A sprung wheel arm on a small tracked vehicle has to swing freely on a bolt that is done up tight. This part makes that possible. All distances are from the side plate's outer face, in mm.

- Arm: anodised aluminium, 2 thick, inner face at 6.5, bore 6.1.
- Bolt: M4 through the side plate, its head 7.6 across, clamping this part against the plate.
- A torsion spring of 9.2 inside diameter sits round this part between plate and arm.
- The arm swings 31°, with up to 35 N across the pivot from wheel and spring together.
- No lubrication in service; dry, dusty floors.
- 16,000 a year.

The bolt needs a solid path from head to plate that is slightly longer than the arm's place, so this is a shouldered sleeve. The collar is 8 in diameter and 6.5 long and sets the arm's distance. The journal is 5.9 in diameter and 2.2 long. The arm is 2 thick, so 0.2 mm of float remains when the bolt is tight.

Brass runs dry against anodised aluminium and turns quickly; journal and shoulder come from one chucking, so they are square to each other. The pressure is 35 / (5.9 x 2) = 3 MPa, which is low for brass.

The 4.2 bore leaves a 0.85 wall under the journal. Inside the broken edge, the bolt's head bears on a ring of only 5.3 over 4.2, which is 8.2 mm². At the 3 N m usual for an M4 bolt of class 8.8, the pull is 3 / (0.2 x 0.004) = 3750 N, or about 460 MPa on that ring. Brass yields at about 300, so the end could crush and take up the float. The bolt is therefore tightened to 1.2 N m and no more: 1500 N, or about 180 MPa. Its nylon-insert nut keeps it from working loose at that. The insert's drag takes part of the torque, but little pull is needed: 35 N in the middle of the arm, 7.5 from the plate, tips the sleeve with 263 N mm, and 263 / 3.7 = 71 N on the collar's end withstands that. Keeping it from sliding on the plate takes more: at a friction of 0.15, 35 / 0.15 = 233 N, which 0.19 N m beyond the drag gives. The collar leaves 0.6 all round inside the spring, room for the coil to tighten under load. The ends are broken by 0.3. The float lets the arm lean by about 1.5°, which is accepted.

CAD program (CadQuery, mm):

```python
"""Pivot sleeve."""

import cadquery as cq

PLATE = 2
M4_CLEAR = 4.2
EDGE_BREAK = 0.3
HULL_X = 50.5
SIDE_GAP = 8
SIDE_OUT = HULL_X + SIDE_GAP + PLATE
ARM_X = 67
SPACER_D, JOURNAL_D, ARM_FLOAT = 8, 5.9, 0.2
SLEEVE_COLLAR = ARM_X - SIDE_OUT

sleeve = (
    cq.Workplane("XY")
    .circle(SPACER_D / 2)
    .extrude(SLEEVE_COLLAR)
    .faces(">Z")
    .workplane()
    .circle(JOURNAL_D / 2)
    .extrude(PLATE + ARM_FLOAT)
    # The bolt's head bears on the 8.2 mm2 left at the journal's end: tighten to 1.2 N m at most
    .edges("<Z or >Z")
    .chamfer(EDGE_BREAK)
    .faces(">Z")
    .workplane()
    .hole(M4_CLEAR)
)

result = sleeve
```
